This piece holds the top of the elbow's air muscle on the front of the upper-arm cuff.

Heights are above the elbow axis. The cuff's upper strap, 43 mm wide, runs from 140.5 to 183.5 mm, with an outer radius of 49.8 mm. The muscle's first tube is at 180.3 mm, and the next ones follow downward every 18.3 mm. Its wires form a sheet that lies at 50.8 mm radius, covers 66 degrees of the arm, and ends 9 mm above the first tube.

The muscle pulls down the arm with up to 290 N. Only 1 mm is free between strap and wires, and the cuff has to stay flexible enough to wrap. Plan for 50 a year.

The gap of 1 mm and the need to wrap leave a single layer of webbing. It covers 68 degrees, just more than the wires' 66, so every wire can be stitched to cloth. That makes it 60 mm wide, at about 5 N per millimetre under 290 N.

It is 40 mm high. The top edge is level with the wire ends at 189.3 mm, and the bottom is at 149.3 mm, under the muscle's first tubes. So 34 mm of its height lies on the cuff strap. The seams there are loaded along the cloth, in shear, and not peeled.

The arm is cylindrical here, so the blank is a plain rectangle, cut flat. It takes its curve from the cuff.

The model, in FreeCAD:

```python
"""Flexor anchor."""

import FreeCAD as App
import Part
from FreeCAD import Vector

ARM_R = 46
WEB_T = 1
CUFF_T = 3
ANCHOR_L = 40
CUFF_SQUEEZE = 0.2
CUFF_R = ARM_R - CUFF_SQUEEZE
STRAPPED_R = CUFF_R + CUFF_T + WEB_T
FLEXOR_ANCHOR = (STRAPPED_R, STRAPPED_R, ANCHOR_L, WEB_T, 68)


def wrap(top_r, bottom_r, height, thickness, arc):
    """Cloth round a limb, downward from z = 0, with its middle at +x."""
    profile = Part.Face(Part.makePolygon([
        Vector(bottom_r, 0, -height),
        Vector(bottom_r + thickness, 0, -height),
        Vector(top_r + thickness, 0, 0),
        Vector(top_r, 0, 0),
        Vector(bottom_r, 0, -height),
    ]))
    profile.rotate(Vector(0, 0, 0), Vector(0, 0, 1), -arc / 2)
    return profile.revolve(Vector(0, 0, 0), Vector(0, 0, 1), arc)


result = wrap(*FLEXOR_ANCHOR)
Part.show(result)
```
